A drone's camera must be tilted for speed and then stay put through crashes. This part carries it on the base plate. The datum is the midpoint of its two M2.5 fixing screws, on the plate's top face.

- The screws come from below, 6 mm to each side, and slide in the plate's slots. They must tighten with one key from below.
- Camera: 22 mm wide, 10 g, with M2 threads in both sides. The pivot pair is 5.1 mm forward and 18 mm up. A second pair lies 6 mm from it, straight below when the camera is level.
- Tilt: level to at least 50° up, locked by hand tools.
- The camera's body sweeps 12.8 mm about the pivot, and the lens in front of it 19 mm.
- On the plate, the next part begins 5.6 mm forward. Its nuts, 5 mm high, stand 6.2 to 12.6 mm forward and up to 11.5 mm sideways.
- Crash: 50 g. Wet grass.
- 100 a year.

Holding a camera by both sides calls for a U, and thin sheet gives cheeks that the side screws can pull tight against it. I use 1 mm aluminium 5052, laser-cut and bent, then anodised against the wet.

Upright cheeks, 22 mm apart, would leave the camera no play to go in. Each is therefore bent 1° outward, so that it stands 0.3 mm clear of the camera at the pivot until the screws draw it in. Each has a plain 2.3 mm pivot hole and an arc slot of 6 mm radius that allows 0 to 60°. Its ends are the stops, and friction locks the angle.

The foot is only 10 mm long, which keeps it 0.6 mm behind the next part. The cheeks lean forward above that part's nuts to reach the pivot. Two 4.2 mm holes in the foot take clinch nuts, so one key from below is enough.

At 50 g the camera pulls with 5 N. Sideways, that is 2.5 N on each cheek over 17 mm, about 27 MPa at a width of 9.4 mm, against a yield of about 190. Drawing a cheek in by 0.28 mm, over the 16 mm from its bend to the pivot, adds about 1.5 × 70 000 × 0.28 / 16² = 115 MPa. Together that is about 142, still below the yield.

The model, in FreeCAD:

```python
"""Camera bracket.

x and y run from the frame's centre and z from the ground, with forward toward -x.
The brief's datum lies at (-24.6, 0, 5.6).
"""

import math

import FreeCAD as App
import Part
from FreeCAD import Vector

CLINCH_HOLE = 4.2
BASE_T = 4
BASE_Z = 1.6  # the base plate's underside, above the ground
DECK_Z = BASE_Z + BASE_T
CAMERA_SLOT_PITCH = 6
CAMERA_PIVOT = (-29.7, DECK_Z + 18)
TILT_MIN, TILT_MAX = 0, 60  # the ends of the bracket's arc slot
CAMERA_W = 22
INSERT_PITCH = 6
SHEET_T, BEND_R = 1, 1
CHEEK_Y = CAMERA_W / 2  # as clamped
CHEEK_PLAY = 0.28  # as bent, 1 degree outward, each cheek stands this far clear of the camera at the pivot
FOOT_FRONT_X, FOOT_REAR_X = -29.6, -19.6
FOOT_BOLT_X = (FOOT_FRONT_X + FOOT_REAR_X) / 2  # two screws through the base's slots, into clinch nuts in the foot
FOOT_BOLTS = ((FOOT_BOLT_X, -CAMERA_SLOT_PITCH), (FOOT_BOLT_X, CAMERA_SLOT_PITCH))
CHEEK = [(x, DECK_Z + height, radius) for x, height, radius in (
    (FOOT_FRONT_X, 0, 0), (FOOT_REAR_X, 0, 0), (FOOT_REAR_X, 3.6, 2), (-24.4, 9.8, 5), (-28.1, 22.3, 2.8), (-39.3, 15.6, 2.7), (FOOT_FRONT_X, 4.4, 2),
)]
PIVOT_HOLE = 2.3


def rounded(corners):
    """A polygon through corners (point, radius)."""
    arcs = []  # start, middle and end of the arc at each corner
    for i, (point, radius) in enumerate(corners):
        if not radius:
            arcs.append((point, point, point))
            continue
        before = (corners[i - 1][0] - point).normalize()
        after = (corners[(i + 1) % len(corners)][0] - point).normalize()
        half = before.getAngle(after) / 2
        inward = (before + after).normalize()
        setback = radius / math.tan(half)
        arcs.append((point + before * setback, point + inward * (radius / math.sin(half) - radius), point + after * setback))
    edges = []
    for i, (start, middle, end) in enumerate(arcs):
        edges.append(Part.LineSegment(arcs[i - 1][2], start).toShape())
        if corners[i][1]:
            edges.append(Part.Arc(start, middle, end).toShape())
    return Part.Wire(edges)


def polar(centre, radius, angle):
    """The point in x and z at an angle in degrees about centre."""
    a = math.radians(angle)
    return centre + Vector(radius * math.cos(a), 0, radius * math.sin(a))


def arc_slot(centre, radius, start, end, width):
    """A round-ended slot in x and z along an arc about centre."""
    r, middle = width / 2, (start + end) / 2
    inner, outer = radius - r, radius + r
    start_tip = polar(polar(centre, radius, start), r, start - 90)
    end_tip = polar(polar(centre, radius, end), r, end + 90)
    arcs = [
        Part.Arc(polar(centre, outer, start), polar(centre, outer, middle), polar(centre, outer, end)),
        Part.Arc(polar(centre, outer, end), end_tip, polar(centre, inner, end)),
        Part.Arc(polar(centre, inner, end), polar(centre, inner, middle), polar(centre, inner, start)),
        Part.Arc(polar(centre, inner, start), start_tip, polar(centre, outer, start)),
    ]
    return Part.Wire([arc.toShape() for arc in arcs])


def bracket_cheek():
    """One side of the camera bracket in x and z, with its pivot hole and the arc slot that sets the tilt range."""
    outline = rounded([(Vector(x, 0, z), radius) for x, z, radius in CHEEK])
    pivot = Vector(CAMERA_PIVOT[0], 0, CAMERA_PIVOT[1])
    track = arc_slot(pivot, INSERT_PITCH, 270 - TILT_MAX, 270 - TILT_MIN, PIVOT_HOLE)
    hole = Part.Wire([Part.Circle(pivot, Vector(0, 1, 0), PIVOT_HOLE / 2).toShape()])
    return Part.makeFace([outline, track, hole], "Part::FaceMakerBullseye")


def fork_section(half_width, floor_z, radius):
    """The outside or inside of the U in y and z; its sides lean outward from the top of the bends."""
    bend_z, top_z = DECK_Z + SHEET_T + BEND_R, DECK_Z + CAMERA_PIVOT[1]
    lean = CHEEK_PLAY / (CAMERA_PIVOT[1] - bend_z)
    foot, top = (half_width + lean * (z - bend_z) for z in (floor_z, top_z))
    return Part.Face(rounded([
        (Vector(0, -foot, floor_z), radius), (Vector(0, foot, floor_z), radius),
        (Vector(0, top, top_z), 0), (Vector(0, -top, top_z), 0),
    ]))


cheek, outer = bracket_cheek(), CHEEK_Y + SHEET_T
outside, inside = fork_section(outer, DECK_Z, BEND_R + SHEET_T), fork_section(CHEEK_Y, DECK_Z + SHEET_T, BEND_R)
length = Vector(min(x for x, _, _ in CHEEK), 0, 0)
bracket = outside.extrude(length).cut(inside.extrude(length))

reach = outer + 1
bracket = bracket.common(cheek.translated(Vector(0, -reach, 0)).extrude(Vector(0, 2 * reach, 0)))

for x, y in FOOT_BOLTS:
    bracket = bracket.cut(Part.makeCylinder(CLINCH_HOLE / 2, SHEET_T, Vector(x, y, DECK_Z)))

result = bracket
Part.show(result)
```
